- Removable roof over the electronics of a spraying drone. It keeps out rain, spray and the daily hosing, in full sun.
- Datum: hub axis, and the plane of six M3 post tops, z = 0. The posts stand at radius 124, every 60 degrees from 30; the drone's front is at 270.
- Its screws have sealing washers 7 across.
- It closes over a twelve-sided tub whose rim is at z = -12, and the middle of a flat faces each post. The tub measures 312.7 across the outside of its flats there, and narrows downwards by 3 degrees a side.
- A sponge strip, 2.5 thick, is stuck round the outside of that rim.
- Nothing inside stands higher than the posts; the transport rack leaves 135 above them.
- Crews take it off for repairs.
- Yearly need: 500.

Sun and 500 a year point to ASA sheet, 2 mm thick, formed over a male mould. One single-sided tool is enough, and it sets the inside, which is the face that has to fit.

The skirt reaches 4 mm below the tub's rim and leaves a gap of 1.4 to 1.9, which squeezes the 2.5 sponge. It has 3 degrees of draft to leave the mould.

Six dimples bring the roof down onto the posts, so the screws clamp sheet against metal and don't bend the roof. Each floor is 9.8 across before its corner is rounded. A sharp corner would draw the sheet thin right beside the screw, so the mould rounds it to 3 on the inside. That gives 1 on the outside, and leaves about 9 flat for the 7 mm washer. The dimples' walls lean 48 degrees, so the sheet isn't drawn thin in a steep pit. The lean also makes room toward the eaves, where a dimple is shallowest: the wall is 2.8 long there, and the roundings of corner and rim take 2.5 of it. At 35 degrees it would be 2.6 long, and they would need 3.3.

The roof falls about 21 degrees from the crown to the eaves and sheds water, except for a puddle 1 to 2 mm deep in each dimple. The sealing washers keep that out, and crews must wipe it up before they undo the screws. A raised back runs from front to rear, and its folds stiffen the crown. The outside edges between the facets are rounded to 6 mm.

The model, in build123d:

```python
"""Canopy. Its origin is on the hub axis, 52 below the post tops."""

import functools
import math
from build123d import *

GAP_ANGLES = range(30, 360, 60)  # directions of the posts
CLEAR = {3: 3.4, 4: 4.5, 5: 5.5, 6: 6.6}
PLATE_T = 2
BLOCK_H = 40
SHELL_WALL, SHELL_EDGE, SHELL_DRAFT = 2, 6, 3
CANOPY_LIFT = 30
SKIRT_Z, EAVE_Z, EAVE_FLAT = 36, 45, 159.5
CROWN_Z, CROWN_FLAT = 80, 68
SPINE = [(156, 41, 45), (156, 43, 37), (78, 60, 83), (30, 69, 91), (40, 112, 49)]  # corners of the raised back: y, x, z
DIMPLE_R, DIMPLE_D, DIMPLE_DRAFT, DIMPLE_CORNER = 124, 9.8, 48, 1  # the floor's corner is rounded, here on the outside
DIMPLE_Z = BLOCK_H / 2 + PLATE_T + CANOPY_LIFT + SHELL_WALL
UP = (Align.CENTER, Align.CENTER, Align.MIN)


def tan(degrees):
    return math.tan(math.radians(degrees))


def polar(r, degrees):
    return (r * math.cos(math.radians(degrees)), r * math.sin(math.radians(degrees)))


def twelve_corners(flat, z):
    return [(*polar(flat / math.cos(math.radians(15)), angle), z) for angle in range(15, 360, 30)]


def softened(solid, edge, inset):
    """A faceted solid with all its edges rounded, set in by a wall's thickness."""
    with BuildPart() as soft:
        add(solid)
        offset(amount=-edge, kind=Kind.INTERSECTION)
        offset(amount=edge - inset, kind=Kind.ARC)
    return soft.part


def faceted(corners, edge, inset):
    with BuildPart() as sharp:
        ConvexPolyhedron(corners)
    return softened(sharp.part, edge, inset)


CORNERS = [(1, -1), (-1, -1), (1, 1), (-1, 1)]  # signs of x and y, to mirror a corner
CANOPY_HOLES = [polar(DIMPLE_R, angle) for angle in GAP_ANGLES]


def dimple(inset):
    """The hollow over a dimple's floor, with the floor's corner rounded."""
    floor, deep = DIMPLE_D / 2 + inset * tan(45 - DIMPLE_DRAFT / 2), 25
    with BuildPart() as hollow:
        Cone(floor, floor + deep * tan(DIMPLE_DRAFT), deep, align=UP)
        fillet(hollow.edges().group_by(Axis.Z)[0], DIMPLE_CORNER + inset)
    return hollow.part


@functools.cache
def canopy_body(inset):
    """A twelve-sided roof with a raised back and six dimples for its screws."""
    low = SKIRT_Z - 4 * SHELL_EDGE
    roof = twelve_corners(EAVE_FLAT + (EAVE_Z - low) * tan(SHELL_DRAFT), low) + twelve_corners(EAVE_FLAT, EAVE_Z) + twelve_corners(CROWN_FLAT, CROWN_Z)
    spine = [(sx * x, sy * y, z) for y, x, z in SPINE for sx, sy in CORNERS]
    hollow = dimple(inset)
    with BuildPart() as body:
        add(faceted(roof, SHELL_EDGE, inset))
        add(faceted(spine, SHELL_EDGE, inset))
        with Locations(*[(x, y, DIMPLE_Z - inset) for x, y in CANOPY_HOLES]):
            add(hollow, mode=Mode.SUBTRACT)
        fillet(body.edges(Select.NEW), SHELL_WALL + 1.5 - inset)
    return body.part


with BuildPart() as canopy:
    add(canopy_body(0))
    add(canopy_body(SHELL_WALL), mode=Mode.SUBTRACT)
    split(bisect_by=Plane.XY.offset(SKIRT_Z), keep=Keep.TOP)
    with Locations(*[(x, y, DIMPLE_Z) for x, y in CANOPY_HOLES]):
        Hole(CLEAR[3] / 2, 4)

result = canopy.part
```
